- Keeps a wire feeder's steel shelf electrically apart from the aluminium robot arm beneath it, at each of four fixing points.
- Below: a flat machined rib, 20 mm wide at the fixing point, with an M6 thread.
- Above: the 6 mm shelf, with a 9 mm hole. An insulating bush of 8.7 mm outside diameter comes down through this hole around the screw and reaches 2.5 mm below the shelf.
- Clamp force about 2.5 kN from each screw. The feeder weighs about 7 kg and rides on a fast-moving arm.
- Workshop air with metal dust.
- 1,200 pieces a year.

The ring has to insulate and also carry a lasting clamp force. Phenolic laminate does both and creeps less than soft plastics, so the screw stays tight.

Its outside diameter is 22 mm, so it covers the rib's full width and stands 1 mm over each side. With a 9 mm bore, about 300 mm² bear on the rib, and 2.5 kN presses there with 8 MPa.

The thickness is 3 mm. The bush's neck reaches 2.5 mm into the bore, so it overlaps the ring and leaves no straight gap from shelf to screw, yet stops 0.5 mm short of the rib. The clamp force therefore goes through the ring and not through the neck. The ring is turned from rod and parted off, with no further work.

The part in CadQuery (millimetres):

```python
"""Shelf ring."""

import cadquery as cq

RIB_TOP = 174
SHELF_Z = RIB_TOP + 3
SHELF_HOLE, SHELF_RING = 9, 22

result = (
    cq.Workplane("XY")
    .circle(SHELF_RING / 2)
    .circle(SHELF_HOLE / 2)
    .extrude(SHELF_Z - RIB_TOP)
)
```
